This guard keeps fingers and feet from the blade on the right front of a robotic mower. x runs forward from the rear axle, y is left of the middle, z is up from the ground.

- It hangs under the deck's flat edge at z = 57. The edge follows the corners (341, 0), (332, -61), (251, -168) and (165, -172), the middle two rounded to 20 mm, and ends at x = 83.
- The deck has 2.3 mm pilot holes, open below, at (334, -11), (321, -66), (243, -163), (174, -166) and (93, -168), and a 3.3 mm hole reached from above at (283, -116).
- The blade sweeps a 145 mm radius about (179, 0), between z = 25 and 62.
- A caster sweeps a 74 mm radius about (374, -135).
- A 12 mm test finger must not pass, down to below the blade's lowest position. Grass must.
- Snagging a root puts 75 N on the lowest point.
- Wet grass, stones. 10,000 a year.

Long thin teeth that hit roots need toughness, so I mould the comb in glass-filled nylon. One rail, 4.5 mm high and 7.4 mm wide, follows the deck's edge and stays 5.5 mm clear of the blade. From it hang 31 teeth at 11.5 mm pitch, down to z = 22, 3 mm under the lowest blade.

A tooth is 5.4 x 6.6 mm at the root and tapers 1.2° a side so that it leaves the mould. The gaps are 6.2 mm below the root radii and 7.4 mm at the tips. With 75 N at the tip, 30.5 mm below the rail, the root sees 75 × 30.5/29 = 79 MPa in its weaker direction. Damp PA6-GF30 bears about 110. But sharp roots would at least double the stress there, to 158 MPa, and a snagged tooth could break off, so each root has a 2 mm radius all round, but for one that a screw boss covers on its nose side. On the two sides where the ledge is only 0.4 mm wide, the arc runs out on the rail's side, about 0.7 mm below its underside; a full radius of 0.4 mm there would be too sharp. The peak is then about 79 × 1.25 = 99 MPa along the rail, and 75 × 30.5/35 × 1.3 = 85 MPa across it.

All roots but one have a 2.2 mm core hole from above against sink marks. Five screws go up through gaps between teeth, where a driver reaches them. Their heads sit on pads 1.2 mm high and 5 mm across, to clear the root radii; a 13 mm screw still goes 7.3 mm into the deck. At (243, -163), on the rounded corner, an even pitch is too tight: the 5.5 mm head would cut 0.14 mm into the tooth on its nose side. That tooth stands 0.5 mm nearer the nose and clears the head by 0.2 mm. The gap this widens is 6.9 mm at the tips, still too narrow for the finger; the one it narrows keeps 4.9 mm for grass.

The sixth comes from above into a boss and halves the longest free span, 126 mm. The boss ends on a tooth, 21 mm above the tip. A sharp step there would see 75 × 21/23.5 × 2 = 134 MPa, so the boss dies away in a cone 5 mm long, at 23° to the tooth. I reckon 1.5 times the plain stress at its end: 75 × 16/21 × 1.5 = 86 MPa. At the top, on its nose side, the boss covers the tooth's root radius and meets the rail at a sharp corner. Boss and tooth together see 75 × 30.5/42 × 2 = 109 MPa there, which leaves no margin under 110. Before the mould is made, that corner needs a 1 mm radius, for about 75 × 30.5/42 × 1.5 = 82 MPa.

The model, in CadQuery, which still lacks the radius between boss and rail:

```python
"""Right comb."""

import math
import cadquery as cq

CUT_LOW = 25
DRAFT = 1
SMALL_BOSS_D, SMALL_PILOT, SMALL_CLEAR = 6.4, 2.3, 3.3  # for 2.9 screws
DECK_PLAN = ((60, 174, 14), (165, 172, 200), (251, 168, 20), (332, 61, 20), (341, 0, 100))
SKIRT_Z = 57
DECK_TAIL = 83
RAIL_H = 4.5
RAIL_W = 7.4
TOOTH_PITCH = 11.5
TOOTH_W = 5.4
TOOTH_D = 6.6
TOOTH_CORE = 2.2
TEETH = 31
TOOTH_ROOT = 2  # radius at the roots of the teeth
HEAD_PAD_D, HEAD_PAD_H = 5, 1.2  # these lift the screw heads clear of the root radii
MOVED_TOOTH, TOOTH_MOVE = 16, 0.5  # towards the nose, to clear the screw head on the rounded corner
COMB_Z = CUT_LOW - 3  # the teeth reach 3 below the blade at its lowest cut, all round
COMB_WELL = (283, 116)
COMB_GAPS = (1, 6, 17, 23, 30)  # the gaps between teeth, counted from the nose, that have a screw


def tan(degrees):
    return math.tan(math.radians(degrees))


def whole(half):
    return (*half, *((x, -y, r) for x, y, r in reversed(half) if y))


def oblong(length, width, r):
    return tuple((i * length / 2, j * width / 2, r) for i, j in ((-1, 1), (1, 1), (1, -1), (-1, -1)))


def outline(plan, inset=0.0, z=0.0):
    """The edges of a clockwise plan with its corners rounded, moved inward by inset."""
    corners, ends, edges = [cq.Vector(x, y, z) for x, y, _ in plan], [], []
    for k, corner in enumerate(corners):
        a = (corner - corners[k - 1]).normalized()
        b = (corners[(k + 1) % len(plan)] - corner).normalized()
        middle, convex = cq.Vector(a.y + b.y, -a.x - b.x, 0), 1 if a.cross(b).z < 0 else -1
        corner = corner + middle * (inset / (1 + a.dot(b)))
        r, turn = max(plan[k][2] - convex * inset, 0.6), math.acos(a.dot(b)) / 2
        ends.append((
            corner - a * (r * math.tan(turn)),
            corner + middle.normalized() * (convex * r * (1 / math.cos(turn) - 1)),
            corner + b * (r * math.tan(turn)),
        ))
    for k, (start, middle, end) in enumerate(ends):
        edges.append(cq.Edge.makeThreePointArc(start, middle, end))
        edges.append(cq.Edge.makeLine(end, ends[(k + 1) % len(plan)][0]))
    return edges


def drafted(plan, z0, z1, inset=0.0, draft=DRAFT):
    """A prism that narrows from z0 to z1."""
    wires = [
        cq.Wire.assembleEdges(outline(plan, inset, z0)),
        cq.Wire.assembleEdges(outline(plan, inset + abs(z1 - z0) * tan(draft), z1)),
    ]
    return cq.Workplane(obj=cq.Solid.makeLoft(wires, True))


def turned(*profile):
    """A solid of revolution about z through (radius, height)."""
    return cq.Workplane("XZ").polyline(profile).close().revolve(360, (0, 0, 0), (0, 1, 0))


def peg(d, z0, z1, draft=0.6):
    """A round boss or core pin, d across at z0, that narrows toward z1."""
    return turned((0, z0), (d / 2, z0), (d / 2 - abs(z1 - z0) * tan(draft), z1), (0, z1))


def bore(d, mouth, end, lead=0.4, draft=0.0):
    """A hole with a lead-in at its mouth."""
    way = math.copysign(lead, end - mouth)
    return turned(
        (0, mouth - way),
        (d / 2 + 2 * lead, mouth - way),
        (d / 2, mouth + way),
        (d / 2 - abs(end - mouth) * tan(draft), end),
        (0, end),
    )


def screw_hole(d, mouth, end):
    """The cored hole of a tapping screw, d across half-way down the thread."""
    return bore(d + 0.1, mouth, end, draft=0.55)


def hole(d, z0, z1):
    return peg(d, z0, z1, 0)


def brick(x0, x1, y0, y1, z0, z1):
    return cq.Workplane().box(x1 - x0, y1 - y0, z1 - z0, centered=False).translate((x0, y0, z0))


def copies(body, places):
    """The same body at each of the places."""
    solid = body.solids().val()
    return cq.Compound.makeCompound([solid.moved(place) for place in places])


def tooth(foot):
    """A guard's tooth, from just above the foot of its rail down to the tips."""
    return drafted(oblong(TOOTH_W, TOOTH_D, 1.2), foot + 1, COMB_Z, draft=1.2)


def rooted_tooth(foot):
    """A tooth with a radius all round its root, under a small plate that is buried in the rail."""
    z, wider = foot + 0.1, 2 * TOOTH_ROOT + 0.6  # 0.1 up, so that the radius meets the rail's underside at a clear angle
    plate = drafted(oblong(TOOTH_W + wider, TOOTH_D + wider, 1.2 + wider / 2), z, foot + 2, draft=0)
    root = cq.selectors.BoxSelector(
        (-TOOTH_W / 2, -TOOTH_D / 2, z - 0.01), (TOOTH_W / 2, TOOTH_D / 2, z + 0.01)
    )
    return plate.union(tooth(foot)).edges(root).fillet(TOOTH_ROOT)


def comb_place(pitches):
    """A place on the line of the teeth, counted from the nose; its own y points out of the deck."""
    path = outline(whole(DECK_PLAN), 4.5)[:2 * len(DECK_PLAN) - 1]  # up to the arc of the nose
    back = path[-1].Length() / 2 + pitches * TOOTH_PITCH
    while back > path[-1].Length():
        back -= path.pop().Length()
    t = 1 - back / path[-1].Length()
    return cq.Location(cq.Plane(path[-1].positionAt(t), path[-1].tangentAt(t), (0, 0, 1)))


COMB_SCREWS = [comb_place(k) * cq.Location((0, -0.9, 0)) for k in COMB_GAPS]

plan, foot = whole(DECK_PLAN), SKIRT_Z - RAIL_H
teeth = [comb_place(k + 0.5 - (k == MOVED_TOOTH) * TOOTH_MOVE / TOOTH_PITCH) for k in range(TEETH)]

# the rail's sides, on which the root radii run out
sides = drafted(plan, SKIRT_Z, COMB_Z - 1, 0.8).cut(drafted(plan, foot - 1, SKIRT_Z + 1, 0.8 + RAIL_W))

comb = (
    brick(0, 400, 0, 200, foot, SKIRT_Z + 1)
    .union(copies(rooted_tooth(foot), teeth))
    .intersect(sides)
    .intersect(brick(DECK_TAIL + 1, 400, 2, 200, 0, 100))
)

well_r = SMALL_BOSS_D / 2 + 0.5
well = turned(
    (0, SKIRT_Z),
    (well_r, SKIRT_Z),
    (well_r - 0.15, SKIRT_Z - 14),
    (1.4, SKIRT_Z - 19),
    (0, SKIRT_Z - 19),
)  # its cone dies away in the tooth
comb = (
    comb.union(well.translate((*COMB_WELL, 0)))
    .union(copies(peg(8, SKIRT_Z, foot), COMB_SCREWS))
    .union(copies(peg(HEAD_PAD_D, foot + 1, foot - HEAD_PAD_H), COMB_SCREWS))
)

# cored roots, but for the one in the screw's boss
cored = [place for place in teeth if math.dist(place.toTuple()[0][:2], COMB_WELL) > SMALL_BOSS_D]
comb = (
    comb.cut(screw_hole(SMALL_PILOT, SKIRT_Z, SKIRT_Z - 12).translate((*COMB_WELL, 0)))
    .cut(copies(hole(SMALL_CLEAR, SKIRT_Z + 1, foot - HEAD_PAD_H - 1), COMB_SCREWS))
    .cut(copies(screw_hole(TOOTH_CORE, SKIRT_Z, foot - 1.5), cored))
)

result = comb.mirror("XZ")
```
